A wire basket for clippers and combs hangs between the leg frames of a grooming table. This part is its upper edge, to which the other wires are welded.

The leg tubes leave 688 mm between them lengthwise, and the basket must lift out past them. Tools 200 mm long should lie flat across the floor, whose sloping sides take about 14 mm on each side. Thirty cross wires lean on the inside of the long sides. Three lengthwise wires, 3 mm thick, lean on the inside of the short ends, in the middle and 90 mm to either side. A hanger hooks round each short end, 83 mm either side of the middle.

Tools and basket together weigh 37 N, spread along the length. Water drips through it. 20,000 a year.

I bend the rim from coiled S235 wire into one closed rectangle, 650 x 280 mm between wire axes. That leaves 17 mm to the leg tubes at each end for lifting out, and about 250 mm between the sloping sides at the floor.

For the thickness I ignore the help of the basket's depth and let the two long sides and the three lengthwise wires bend separately. The moment is 37 N x 650 / 8 = 3,000 N mm. A 3.5 mm rim then sees 197 MPa against 235 at yield. With 3 mm it would be 227, too close.

The corners have a 6 mm radius on the axis, so the inside radius is more than one wire thickness. The ends are butt welded on a short side, 14 mm off the middle, where neither a lengthwise wire nor a hanger gets in the way. The finished basket is powder coated as a whole, which covers the welds too.

The part in OpenSCAD (millimetres):

```openscad
// Basket rim.

$fn = 96;

RIM_L = 650;
RIM_W = 280;
RIM_D = 3.5;
RIM_R = 6;
RIM_JOINT = -14;
RIM_GAP = 0.1;

eps = 0.01;

x = RIM_L / 2;
y = RIM_W / 2;
r = RIM_R;
d = RIM_D;

module corner() {
    rotate_extrude(angle = 90)
        translate([r, 0])
            circle(d = d);
}

module rim() {
    // long sides
    for (s = [-1, 1])
        translate([0, s * y, 0])
            rotate([0, 90, 0])
                cylinder(d = d, h = RIM_L - 2 * r + 2 * eps, center = true);

    // short sides
    for (s = [-1, 1])
        translate([s * x, 0, 0])
            rotate([-90, 0, 0])
                cylinder(d = d, h = RIM_W - 2 * r + 2 * eps, center = true);

    // corners
    translate([x - r, y - r, 0]) corner();
    translate([-x + r, y - r, 0]) rotate(90) corner();
    translate([-x + r, -y + r, 0]) rotate(180) corner();
    translate([x - r, -y + r, 0]) rotate(270) corner();
}

difference() {
    rim();

    // open joint in the right side
    translate([x - d, RIM_JOINT, -d])
        cube([2 * d, RIM_GAP, 2 * d]);
}
```
